This is the end wall that stops the sliding lid of a small bait box. Heights are from the top face of the floor, on which it is glued.

- Two bamboo side walls, 45 mm high, are glued to its ends. Their inner faces must stay 39 mm apart in dry and damp air, because the lid runs between them.
- Each side wall has a groove 2.4 mm deep, from 39.5 to 42 mm high, which runs out through the wall's rear end. No hole may show there.
- The lid is 5.5 mm thick, with its underside at 39.5 mm, and should lie flush with this wall's top. It stops 5.5 mm ahead of the side walls' rear ends, and the outside is flush with those ends.

Someone will slam the lid against it with 100 N. Quantity: 20,000 a year.

The groove spacing matters most, so the bamboo's grain runs across the box: along its fibres it hardly changes length in damp air. The shoulders are 39 mm apart and set the distance between the side walls.

The panel is 5.5 mm thick, to fill the space between the lid's stop and the rear face, and 45 mm high, to reach the rim. A stub tenon at each end, 2.3 mm long and 2.4 mm thick, fills the open groove. That leaves 0.1 mm for glue in length and in height, so the shoulders seat before the tenons bottom.

A slam of 100 N is shared by the two end seams: 100 / (2 x 5.5 x 42.5) = 0.21 MPa on average, more near the top, where the glued tenons help. The piece is crosscut from strip and tenoned on a router. Its outer top edge is eased to 0.4 mm.

CAD program (FreeCAD, mm):

```python
"""Rear wall. Grain along y, with a stub tenon at each end; reaches the rim and stops the lid."""

import FreeCAD as App
import Part
from FreeCAD import Vector

WIDTH = 50
WALL = 5.5
WALL_HEIGHT = 45
INNER_WIDTH = WIDTH - 2 * WALL  # one plain compartment inside
EDGE_RADIUS = 0.4  # the outer edges are eased when the glued box is sanded flush
LIP = 3
GROOVE_WIDTH = 2.5
GROOVE_DEPTH = 2.4
GROOVE_Z = WALL_HEIGHT - LIP - GROOVE_WIDTH  # lower flank, on which the lid rides
GLUE_PLAY = 0.1
TENON_LENGTH = GROOVE_DEPTH - GLUE_PLAY
TENON_THICKNESS = GROOVE_WIDTH - GLUE_PLAY
TENON_Z = GROOVE_Z + GROOVE_WIDTH / 2

rear = Part.makeBox(WALL, INNER_WIDTH, WALL_HEIGHT, Vector(-WALL / 2, -INNER_WIDTH / 2, 0))

# Stub tenons
tenons = Part.makeBox(
    WALL,
    INNER_WIDTH + 2 * TENON_LENGTH,
    TENON_THICKNESS,
    Vector(-WALL / 2, -INNER_WIDTH / 2 - TENON_LENGTH, TENON_Z - TENON_THICKNESS / 2),
)
rear = rear.fuse(tenons).removeSplitter()

# Eased rim
rim = [
    edge
    for edge in rear.Edges
    if all(v.X < 0 and v.Z > WALL_HEIGHT - 0.01 for v in edge.Vertexes)
]
rear = rear.makeFillet(EDGE_RADIUS, rim)

result = rear
Part.show(result)
```
